Grippers bolt to this last piece of a robot's wrist, which also houses their electronics. The datum is its face toward the wrist joint.

- Joint: a Ø72.95 spigot enters by 10.5 mm. It has eight evenly spaced radial M4 threads, 5 mm from the datum, and, at the same depth and midway between two of them, a Ø4 radial pin, 4.5 mm proud. A rubber ring needs a Ø84 seat, 10 mm long.
- Tool face: ISO 9409-1-63-4-M6, at most 50 mm from the datum, since length costs wrist torque.
- Circuit board: Ø66 × 2, with three M2.5 screws on a 56 mm circle at 150°, 240° and 330° from the M8 connector, counterclockwise as seen from the joint. Except around each screw and from there out to the rim, its underside needs 1 mm of air. Above it, plugs and lead loops need 12.5 mm.
- An M8 panel connector enters from the side; its stub, threaded M8 × 1, is 9 mm long and its seat Ø12.
- Load: 80 N m at the tool face.
- Splashing water must stay out, also with no tool fitted. 200 a year.

The length adds up from the datum: 10.5 mm for the spigot, 13 above the board, 2 for the board, 1.5 of air, a 2 mm web and the 12 mm recess of the tool face. That makes 41 mm.

Nearly everything is round, so it is turned from 6061-T6 bar and then milled and drilled. The body is Ø86, with the standard's Ø80 pilot and Ø40 recess in front.

No hole passes through the front, which keeps water out. The M6 threads are 9 mm deep in a 14 mm floor, and about 2 mm stays under the drill's point. 80 N m, tilting over a corner, loads one screw with 80 / 0.063 m = 1.3 kN.

The board drops into a Ø68 room and rests on three lands, 6.5 mm wide. The floor around them is milled 1.5 mm lower. The connector has a Ø12 spot face, 21 mm from the datum. The pilot has three scallops between its screw holes. The joint's end is a Ø73 socket with eight countersunk holes and a slot for the pin.

The model, in CadQuery:

```python
"""Tool flange."""

import math
import cadquery as cq

NECK = 10  # length of the seat of a seam ring
RING_SEAT = 2
SOCKET_DEPTH = 10.5
SEAM_SCREW_AT = 5  # from the socket's face
SEAM_SCREW = (4, 12)  # countersunk
SEAM_SINK = 0.25  # head below the neck
SEAM_PIN = (4, 10)
SEAM_NOTCH = (SEAM_PIN[0] + 0.02, 7.5)  # for that pin, in the socket's wall: width, depth
EDGE = 0.4  # lead-in chamfer of turned edges
TOOL_D, TOOL_LENGTH = 86, 41
TOOL_PILOT, TOOL_BOSS, TOOL_BEVEL = 80, 6, 2
TOOL_RECESS, TOOL_PCD, TOOL_PIN, TOOL_THREAD = (40, 12), 63, 6, 9
SCALLOP_D, SCALLOP_ANGLE, SCALLOP_R = 55, 60, 5.5
TOOL_ROOM, TOOL_WELL = (68, 25.5), (48, 27)  # diameter and depth as turned, above and below the board
TOOL_LAND, TOOL_LAND_R = 6.5, 3.5  # the ledge between them is milled away, but for three lands under the board's screws: width, radius at the wall
TOOL_BOARD_PCD = 56
TOOL_BOARD_ANGLES = (90, 180, 270)
TOOL_BOARD_THREAD = 5.5
TOOL_BOARD_TURN = 60  # away from the connector, so that the wires have slack
TOOL_PORT_M, TOOL_PORT_Z, TOOL_PORT_SEAT, TOOL_PORT_FLAT = 8, 21, 42.4, 12
PITCH = {2.5: 0.45, 6: 1}
TAP_DRILL = {2.5: 2.05, 6: 5}
CLEAR = {4: 4.5}
REAM_STOCK, REAM_SHORT = 0.2, 0.5
SUNK_HEAD = 2.24  # times the thread, ISO 10642

BARREL_D = 88
NECK_D = BARREL_D - 2 * RING_SEAT
SOCKET_D = 73
SEAM_SCREWS = 8


def polar(r, angle, z=0):
    return (r * math.cos(math.radians(angle)), r * math.sin(math.radians(angle)), z)


def spread(count, start=0.5):
    """Even angles, the first so many steps from +x."""
    return [(k + start) * 360 / count for k in range(count)]


def turned(*points):
    """A solid of (diameter, z) corners about z."""
    return (
        cq.Workplane("XZ")
        .polyline([(d / 2, z) for d, z in points])
        .close()
        .revolve(360, (0, 0, 0), (0, 1, 0))
    )


def blind_hole(d, depth, drill, deep):
    """A blind hole down from z = 0, with the drill's point under it."""
    tip = -deep - drill / 2 / math.tan(math.radians(70))
    return turned((0, tip), (drill, -deep), (drill, -depth), (d, -depth), (d, 0), (0, 0))


def tapped(m, thread):
    """A blind tapped hole down from z = 0, with the drill's point under it."""
    return blind_hole(m, thread, TAP_DRILL[m], thread + 2 * PITCH[m])


def reamed(d, depth):
    """A blind dowel hole down from z = 0, with its pilot hole under it."""
    return blind_hole(d, depth, d - REAM_STOCK, depth + REAM_SHORT)


def tool_flange_body():
    """From the tool face, at the lowest z, to the socket's face at z = 0."""
    z = -TOOL_LENGTH
    return turned(
        # outside
        (TOOL_PILOT - 2 * EDGE, z),
        (TOOL_PILOT, z + EDGE),
        (TOOL_PILOT, z + TOOL_BOSS),
        (TOOL_D - 2 * TOOL_BEVEL, z + TOOL_BOSS),
        (TOOL_D, z + TOOL_BOSS + TOOL_BEVEL),
        (TOOL_D, -NECK - EDGE),
        (TOOL_D - 2 * EDGE, -NECK),
        (NECK_D, -NECK),
        (NECK_D, -EDGE),
        (NECK_D - 2 * EDGE, 0),
        # socket, room and well
        (SOCKET_D + 2 * EDGE, 0),
        (SOCKET_D, -EDGE),
        (SOCKET_D, -SOCKET_DEPTH),
        (TOOL_ROOM[0] + 2 * EDGE, -SOCKET_DEPTH),
        (TOOL_ROOM[0], -SOCKET_DEPTH - EDGE),
        (TOOL_ROOM[0], -TOOL_ROOM[1]),
        (TOOL_WELL[0], -TOOL_ROOM[1]),
        (TOOL_WELL[0], -TOOL_WELL[1]),
        (0, -TOOL_WELL[1]),
        # recess in the tool face
        (0, z + TOOL_RECESS[1]),
        (TOOL_RECESS[0], z + TOOL_RECESS[1]),
        (TOOL_RECESS[0], z + EDGE),
        (TOOL_RECESS[0] + 2 * EDGE, z),
    )


def scallop():
    """One of the three hollows in the pilot, about +x."""
    r, half = SCALLOP_D / 2, SCALLOP_ANGLE / 2
    return (
        cq.Workplane("XY")
        .moveTo(*polar(r, -half)[:2])
        .lineTo(*polar(TOOL_D, -half)[:2])
        .lineTo(*polar(TOOL_D, half)[:2])
        .lineTo(*polar(r, half)[:2])
        .threePointArc((r, 0), polar(r, -half)[:2])
        .close()
        .extrude(TOOL_BOSS)
        .edges("|Z")
        .edges("<X")
        .fillet(SCALLOP_R)
    )


SCALLOP_ANGLES = (90, 180, 270)


def tool_floor():
    """The floor under the board, round its three lands, in the board's coordinates."""
    r = TOOL_ROOM[0] / 2 - 0.25
    depth = TOOL_WELL[1] - TOOL_ROOM[1]
    floor = cq.Workplane("XY").circle(r).extrude(-depth)
    land = (
        cq.Workplane("XY")
        .center(r, 0)
        .slot2D(2 * (r - TOOL_BOARD_PCD / 2) + TOOL_LAND, TOOL_LAND)
        .extrude(-depth)
    )
    for angle in TOOL_BOARD_ANGLES:
        floor = floor.cut(land.rotate((0, 0, 0), (0, 0, 1), angle))
    return (
        floor.edges("|Z")
        .filter(lambda e: math.hypot(e.Center().x, e.Center().y) > r - 0.01 and abs(e.Center().y) > 0.01)
        .fillet(TOOL_LAND_R)
    )


flange = tool_flange_body()

# floor under the board
flange = flange.cut(
    tool_floor().rotate((0, 0, 0), (0, 0, 1), TOOL_BOARD_TURN).translate((0, 0, -TOOL_ROOM[1]))
)

# the pin's notch and the countersunk holes of the seam
flange = flange.cut(
    cq.Workplane("XY")
    .box(BARREL_D / 2, *SEAM_NOTCH, centered=(False, True, False))
    .translate((0, 0, -SEAM_NOTCH[1]))
)
clear, head = CLEAR[SEAM_SCREW[0]], SUNK_HEAD * SEAM_SCREW[0]
seam_hole = (
    turned((0, -8), (clear, -8), (clear, (clear - head) / 2), (head + 2, 1), (0, 1))
    .rotate((0, 0, 0), (0, 1, 0), 90)
    .translate((NECK_D / 2 - SEAM_SINK, 0, -SEAM_SCREW_AT))
)
for angle in spread(SEAM_SCREWS):
    flange = flange.cut(seam_hole.rotate((0, 0, 0), (0, 0, 1), angle))

# hollows in the pilot
hollow = scallop().translate((0, 0, -TOOL_LENGTH))
for angle in SCALLOP_ANGLES:
    flange = flange.cut(hollow.rotate((0, 0, 0), (0, 0, 1), angle))

# threads and dowel hole in the tool face
tool_thread = tapped(6, TOOL_THREAD).rotate((0, 0, 0), (1, 0, 0), 180)
for angle in spread(4):
    flange = flange.cut(tool_thread.translate(polar(TOOL_PCD / 2, angle, -TOOL_LENGTH)))
flange = flange.cut(
    reamed(TOOL_PIN, TOOL_THREAD)
    .rotate((0, 0, 0), (1, 0, 0), 180)
    .translate((TOOL_PCD / 2, 0, -TOOL_LENGTH))
)

# threads in the board's lands
board_thread = tapped(2.5, TOOL_BOARD_THREAD)
for angle in TOOL_BOARD_ANGLES:
    flange = flange.cut(
        board_thread.translate(polar(TOOL_BOARD_PCD / 2, angle + TOOL_BOARD_TURN, -TOOL_ROOM[1]))
    )

# connector port with its flat
flange = flange.cut(
    turned((0, -12), (TOOL_PORT_M, -12), (TOOL_PORT_M, 0), (TOOL_PORT_FLAT, 0), (TOOL_PORT_FLAT, 2), (0, 2))
    .rotate((0, 0, 0), (0, 1, 0), 90)
    .translate((TOOL_PORT_SEAT, 0, -TOOL_PORT_Z))
)

result = flange
```
